A hose and fibre bundle leaves the rear wall of a laser cabinet and runs to a moving robot. Its pull must end at the wall and not reach the fibre inside. Design the piece that carries the clamp.

- The rear wall is 3 mm steel and can be welded to. The bundle comes straight out through a 56 mm hole with a rubber edging 68 mm across.
- The clamp is bought. Its ring centres the bundle 27.5 mm from the clamp's flat foot. The foot is 22 x 24 mm, with two M5 threads 14 mm apart along the bundle.
- The clamp's middle sits 36 mm out from the wall.
- Pull: 200 N, straight out or sideways.
- One per cabinet, 60 a year. Customers push the cabinet about, so leave no sharp tips.

A flat plate standing square to the wall, beside the bundle, needs no folding: 5 mm S235, laser-cut and welded along its edge.

It is 80 mm high at the wall, for a long weld, and tapers to 32 mm at its end, 56 mm out, where the corners are rounded to 8 mm. Two 5.5 mm holes at 29 and 43 mm out take the clamp's screws.

A straight pull acts 30 mm from the plate's middle and bends it: 200 x 30 = 6,000 N mm. Across the inner hole that gives 6,000 / 207 = 29 MPa. A sideways pull gives 7,200 / 333 = 22 MPa at the wall. Both are low for this steel.

Two snags remain. The clamp puts the plate 27.5 mm from the bundle's centre, and the rubber edging reaches 34 mm. Its lip has to be notched where the plate crosses it.

The hole's own edge is 28 mm from the centre, so at its middle the plate overhangs the hole by 0.5 mm and can't be welded on the bundle's side. Weld that side only along the last 16 mm at each end, clear of the lip, and the far side along all 80 mm. With a 2 mm throat the two short welds carry 7,200 / 5 = 1,440 N on 64 mm², or 23 MPa, which is low too.

The model, in CadQuery:

```python
"""Bundle bracket. x runs out from the wall, whose outer face is at x = 1000. The bundle's centre is level with y = 835, and the clamp's foot lies on z = 0."""

import cadquery as cq

CLEAR = {3: 3.4, 4: 4.5, 5: 5.5, 6: 6.6, 8: 9, 10: 11, 12: 13, 16: 18}

CONDUIT_CLAMP_PITCH = 14
CABINET_DEPTH = 1000
BUNDLE_PORT = (205, 835)
BUNDLE_CLAMP_AT = (CABINET_DEPTH + 36, BUNDLE_PORT[1])  # a bolted clamp on a welded bracket takes the bundle's pull
THICKNESS = 5

clamp_screws = (
    cq.Workplane("XY", origin=(*BUNDLE_CLAMP_AT, 0))
    .rarray(CONDUIT_CLAMP_PITCH, 1, 2, 1)
    .circle(CLEAR[5] / 2)
    .extrude(THICKNESS)
)

result = (
    cq.Workplane("XY", origin=(CABINET_DEPTH, BUNDLE_PORT[1], 0))
    .polyline([(56, 16), (0, 40), (0, -40), (56, -16)])
    .close()
    .extrude(THICKNESS)
    .edges("|Z and >X")
    .fillet(8)
    .cut(clamp_screws)
)
```
